The last pinion of a servo's gear train turns 2.17 times as fast as the output and passes 0.61 N m to it in stall. It drives a steel output wheel with 26 teeth, module 0.5, 25° and -0.85 profile shift, on an axis 9.2 mm away, from z 0 to 2.5; the pinion is lowered into mesh from above. From z 2.9 to 5.1 it must carry and turn a hardened wheel with a 4.8 mm bore. A bronze bush 3.01 mm across runs through its whole length and bears on a fixed pin. Another wheel passes 0.35 mm below z 0. One is needed for each of 20,000 servos a year.

26 / 2.17 gives 12 teeth. The centres are 0.3 mm closer than the standard 9.5 mm, which calls for a total shift of -0.55, so this pinion gets +0.3 against the wheel's -0.85.

The teeth are 2.9 mm long, right up to the carried wheel, whose stop they form. Their lower ends have a 0.2 mm chamfer, because the pinion slides down into mesh.

The seat above is 4.822 mm across, for a 0.022 mm press in the wheel. It is smaller than the 5.05 mm tooth root, so the hob runs out over it without marking it, and the seat stays a full cylinder.

A 3 mm bore holds the bush with 0.01 mm of interference. It leaves walls of 1.0 mm under the teeth and 0.9 mm under the seat. The part is turned and hobbed from 16MnCr5 and case-hardened for a tooth force of up to 0.61 / 0.00272 = 224 N, friction included, then ground on the seat and in the bore, so that both run true.

CAD program (CadQuery, mm):

```python
"""Third pinion. Above its teeth is the seat for the wheel, which stops against their ends."""

import math
import cadquery as cq

MESHES = [(0.3, 20, 7.2, 0.04, (7, 0.6, 2.95), (41, -0.6, 12.54)),
          (0.3, 20, 7.5, 0.04, (10, 0.75, 3.95), (40, -0.75, 12.15)),
          (0.3, 25, 7.5, 0.03, (10, 0.55, 3.84), (40, -0.55, 12.27)),
          (0.5, 25, 9.2, 0.02, (12, 0.3, 7.3), (26, -0.85, 12.9))]
HOB_DEPTH, HOB_TIP_R = 1.25, 0.38  # in modules


class Gear:
    def __init__(self, module, angle, teeth, shift, tip, thinning):
        self.module, self.angle, self.teeth = module, angle, teeth
        self.shift, self.tip, self.thinning = shift, tip, thinning


PINIONS = [Gear(module, angle, *pinion, 0) for module, angle, _, _, pinion, _ in MESHES]
END_PLAY = 0.02
EDGE = 0.1
TOOTH_LEAD_IN = 0.2
THIRD_PRESS = 0.022
WHEEL_FACE = [0.7, 0.85, 2.2, 2.5]
BUSH_FLANGE = 0.15
WHEEL_Z = [BUSH_FLANGE + END_PLAY, 1.25, 5.35, 2.45]  # wheels that overlap are 0.35 or more apart
TRAIN_TOP = WHEEL_Z[2] + WHEEL_FACE[2]
THIRD_SEAT_D = 4.8
LINER_D = 3
THIRD_PINION_FACE, THIRD_L = WHEEL_Z[2] - WHEEL_Z[3], TRAIN_TOP - WHEEL_Z[3]


def polar(r, angle, x=0):
    return x + r * math.cos(math.radians(angle)), r * math.sin(math.radians(angle))


def tooth_gaps(gear, face):
    """What a hob takes out of the blank, over the width of the face: involute flanks, and the fillets that its rounded tips leave. A tooth stays on +x."""
    module, alpha = gear.module, math.radians(gear.angle)
    pitch, gap = module * gear.teeth / 2, module * (math.pi / 2 - 2 * gear.shift * math.tan(alpha)) + gear.thinning
    base, depth = pitch * math.cos(alpha), (HOB_DEPTH - gear.shift) * module
    hob_tip = gap / 2 - depth * math.tan(alpha)  # half its width
    corner = math.cos(alpha) / (1 - math.sin(alpha))
    round_r = min(HOB_TIP_R * module, hob_tip * corner)

    def fillet_point(slope):
        lead = (depth - round_r) / math.tan(slope)
        across, out = lead + round_r * math.cos(slope), pitch - depth + round_r * (1 - math.sin(slope))
        return math.hypot(across, out), (hob_tip - round_r / corner - lead) / pitch + math.atan2(across, out)

    def flank_point(roll):
        return base * math.hypot(1, roll), gap / (2 * pitch) - math.tan(alpha) + alpha + roll - math.atan(roll)

    root = [(pitch - depth, 0), fillet_point(math.pi / 4), fillet_point(alpha)]
    first, last = (math.sqrt((r / base) ** 2 - 1) for r in (root[-1][0], gear.tip / 2 + 0.02))
    flank = [flank_point(first + (last - first) * k / 6) for k in range(1, 7)]
    right, left = ([polar(r, side * math.degrees(angle)) for r, angle in root + flank] for side in (-1, 1))
    one = (
        cq.Workplane("XY")
        .moveTo(*right[-1])
        .spline(right[-2:1:-1], includeCurrent=True)
        .threePointArc(right[1], right[0])
        .threePointArc(left[1], left[2])
        .spline(left[3:], includeCurrent=True)
        .threePointArc(polar(flank[-1][0], 0), right[-1])
        .close()
        .extrude(face)
        .val()
    )
    return (
        cq.Workplane("XY")
        .polarArray(0, 180 / gear.teeth, 360, gear.teeth)
        .eachpoint(lambda loc: one.moved(loc))
    )


gear = (
    cq.Workplane("XY")
    .circle(PINIONS[3].tip / 2)
    .extrude(THIRD_PINION_FACE)
    .faces(">Z")
    .workplane()
    .circle((THIRD_SEAT_D + THIRD_PRESS) / 2)
    .extrude(THIRD_L - THIRD_PINION_FACE)
)
gear = gear.faces(">Z").edges().chamfer(EDGE)
gear = gear.faces("<Z").edges().chamfer(TOOTH_LEAD_IN)
gear = gear.faces("<Z").workplane().cskHole(LINER_D, LINER_D + 4 * EDGE, 90)
gear = gear.cut(tooth_gaps(PINIONS[3], THIRD_PINION_FACE))

result = gear
```
